We need 100 a year of the front half of a cover for a robot arm's turret. Heights count from the turntable's top face, distances from its axis. The turntable is 120 mm across and 3 mm thick, and the fixed base lies 6 mm below its top. The rear half meets this one on a plane 16 mm in front of the axis, with 3.4 mm holes 41 mm to each side at height 27. The shoulder axis runs across at height 79. On it, a 36 mm gearhead leaves the cover on each side, with a motor lead passing just beneath. The upper arm is 52 mm wide there and rounded at 16 mm about the shoulder, and it swings from upright to nearly level over the front. The cover carries no load, but technicians take it off to reach the motors.

It is a thin tapering hood with a groove inside its foot, so I sinter it in PA12, mostly 2 mm thick, and paint it.

The foot needs no screws of its own. A groove 120.6 mm across takes the turntable's rim, and the lip below it reaches 1.25 mm under. Pushed on from the front, the half can't lift. It ends 1 mm above the base, so it turns freely.

Two bosses at the parting plane take thread-forming screws from the rear half. All screws therefore go in from one side, and the front shows none.

A slot 54 mm wide, open at the top, lets the arm swing down with 1 mm on each side. Its floor is at height 59, 4 mm below the arm's rounded end. The side openings are 45 x 47 mm, shared with the rear half, and leave 5.5 mm under each gearhead for the lead.

The part in FreeCAD (millimetres):

```python
"""Turret front. The origin is on the turntable's axis, 209 mm below its top face (FOOT_Z); the front looks toward -X."""

import FreeCAD as App
import Part
from FreeCAD import Vector
import math


PILOT = {2.9: 2.3}  # thread-forming screws in plastic
GAP = 0.3
DECK = 150
SHOULDER = (0, DECK + 138)
BASE_TOP = DECK + 53
BASE_PLATE = 3
J1_FLANGE = (DECK + 50, DECK + 56)
TURRET_FOOT, TURRET_R, TURRET_LEDGE, TURRET_TOP, TURRET_TILT = BASE_TOP + 1, 68, BASE_TOP + 22, 321, 6
TURRET_ROWS = ((TURRET_FOOT, 66, 66, 53, 14), (330, 41, 85, 45, 13))  # z, half length, radius of front and back, half width, corner
TURRET_SLOT_HALF, TURRET_SLOT_LOW, TURRET_WALL, MOTOR_WINDOW = 27, 268, 2, 45
TURRET_SEAM = -16  # where the two halves meet
TURNTABLE_R = 60
FOOT_Z = J1_FLANGE[1] + BASE_PLATE
TURRET_TIES = ((-41, 236), (41, 236))
X, Y, Z = Vector(1, 0, 0), Vector(0, 1, 0), Vector(0, 0, 1)


def outline(points, radii):
    """A polygon's face, each corner with its own radius."""
    corners = []
    for i, (p, r) in enumerate(zip(points, radii)):
        if not r:
            corners.append((p, p, p))
            continue
        u = (points[i - 1] - p).normalize()
        v = (points[(i + 1) % len(points)] - p).normalize()
        half = u.getAngle(v) / 2
        reach = r / math.tan(half)
        middle = p + (u + v).normalize() * (r / math.sin(half) - r)
        corners.append((p + u * reach, middle, p + v * reach))
    edges = []
    for i, (start, middle, end) in enumerate(corners):
        if radii[i]:
            edges.append(Part.Arc(start, middle, end).toShape())
        edges.append(Part.makeLine(end, corners[(i + 1) % len(corners)][0]))
    return Part.Face(Part.Wire(edges))


def turret_section(z, half_long, radius, half_wide, corner, inset):
    """A wire with straight sides, arched front and back, and rounded corners."""
    big, r, wide = radius - inset, corner - inset, half_wide - inset
    centre = half_long - radius  # of the arc at +X
    dx, dy = math.sqrt((big - r) ** 2 - (wide - r) ** 2), wide - r
    angle = math.atan2(dy, dx)
    middle = (angle + math.pi / 2) / 2
    side = (centre + dx, wide)
    mid = (centre + dx + r * math.cos(middle), dy + r * math.sin(middle))
    end = (centre + big * math.cos(angle), big * math.sin(angle))

    def at(p, sx, sy):
        return Vector(sx * p[0], sy * p[1], z)

    tip = half_long - inset
    return Part.Wire([
        Part.Arc(at(end, 1, -1), Vector(tip, 0, z), at(end, 1, 1)).toShape(),
        Part.Arc(at(end, 1, 1), at(mid, 1, 1), at(side, 1, 1)).toShape(),
        Part.makeLine(at(side, 1, 1), at(side, -1, 1)),
        Part.Arc(at(side, -1, 1), at(mid, -1, 1), at(end, -1, 1)).toShape(),
        Part.Arc(at(end, -1, 1), Vector(-tip, 0, z), at(end, -1, -1)).toShape(),
        Part.Arc(at(end, -1, -1), at(mid, -1, -1), at(side, -1, -1)).toShape(),
        Part.makeLine(at(side, -1, -1), at(side, 1, -1)),
        Part.Arc(at(side, 1, -1), at(mid, 1, -1), at(end, 1, -1)).toShape(),
    ])


def turret_form(inset=0):
    tower = Part.makeLoft([turret_section(*row, inset) for row in TURRET_ROWS], True, True)
    above = Part.makeBox(300, 300, 100, Vector(-150, -150, 0))
    above.Placement = App.Placement(Vector(0, 0, TURRET_TOP - inset), App.Rotation(Y, TURRET_TILT))
    # the box's own corner is off the origin, so it is cut in its turned frame
    tower = tower.cut(above) if above.BoundBox.XMin < -100 else tower.cut(
        Part.makeBox(300, 300, 100).transformed(
            (above.Placement * App.Placement(Vector(-150, -150, 0), App.Rotation())).toMatrix()))
    top_face = max(tower.Faces, key=lambda f: f.CenterOfMass.z)
    tower = tower.makeFillet(3.5 - inset, top_face.OuterWire.Edges)

    r, top = TURRET_R - inset, TURRET_LEDGE - inset
    profile = outline(
        [Vector(0, 0, TURRET_FOOT), Vector(r, 0, TURRET_FOOT), Vector(r - 1, 0, top - 2),
         Vector(r - 18, 0, top + 1), Vector(0, 0, top + 1)],
        [0, 0, 1.5, 0, 0])
    foot = profile.revolve(Vector(0, 0, 0), Z, 360)
    plan = [(inset - 44, -45), (inset - 26, -70), (70, -70), (70, 70), (inset - 26, 70), (inset - 44, 45)]
    plan = Part.makePolygon([Vector(x, y, TURRET_FOOT) for x, y in plan + plan[:1]])
    foot = foot.common(Part.Face(plan).extrude(Z * (TURRET_TOP - TURRET_FOOT)))
    return tower.fuse(foot).removeSplitter()


def turret_shell():
    room = turret_form(TURRET_WALL)
    room = room.cut(Part.makeBox(300, 300, FOOT_Z + 2, Vector(-150, -150, 0)))
    for y, z in TURRET_TIES:
        start = TURRET_SEAM - 12
        room = room.cut(Part.makeCylinder(9.6 / 2, TURRET_R - start, Vector(start, y, z), X))
        room = room.cut(Part.makeBox(24, TURRET_R - abs(y), 2, Vector(start, min(y, math.copysign(TURRET_R, y)), z - 1)))

    shell = turret_form().cut(room)
    shell = shell.cut(Part.makeCylinder(TURNTABLE_R - 1.25, FOOT_Z + 2 - TURRET_FOOT, Vector(0, 0, TURRET_FOOT)))
    # a groove for the turntable's rim
    groove_z = J1_FLANGE[1] - GAP
    shell = shell.cut(Part.makeCylinder(TURNTABLE_R + GAP, FOOT_Z - groove_z, Vector(0, 0, groove_z)))
    x, z = SHOULDER
    a, b = MOTOR_WINDOW / 2, MOTOR_WINDOW / 2 + 1
    for side in (-1, 1):
        y = side * 50 - 15
        window = outline(
            [Vector(x - a, y, z - b), Vector(x + a, y, z - b), Vector(x + a, y, z + b), Vector(x - a, y, z + b)],
            [3] * 4)
        window.rotate(Vector(x, y, z), Y, TURRET_TILT)
        shell = shell.cut(window.extrude(Y * 30))
    return shell.removeSplitter()


p = turret_shell()
p = p.cut(Part.makeBox(150, 300, 400, Vector(TURRET_SEAM, -150, 0)))
half, low, high = TURRET_SLOT_HALF, TURRET_SLOT_LOW, TURRET_TOP + 20
slot = outline(
    [Vector(-TURRET_R, -half, low), Vector(-TURRET_R, half, low), Vector(-TURRET_R, half, high), Vector(-TURRET_R, -half, high)],
    [6] * 4)
p = p.cut(slot.extrude(X * TURRET_R))
for y, z in TURRET_TIES:
    p = p.cut(Part.makeCylinder(PILOT[2.9] / 2, 9, Vector(TURRET_SEAM - 9, y, z), X))

result = p.removeSplitter()
Part.show(result)
```
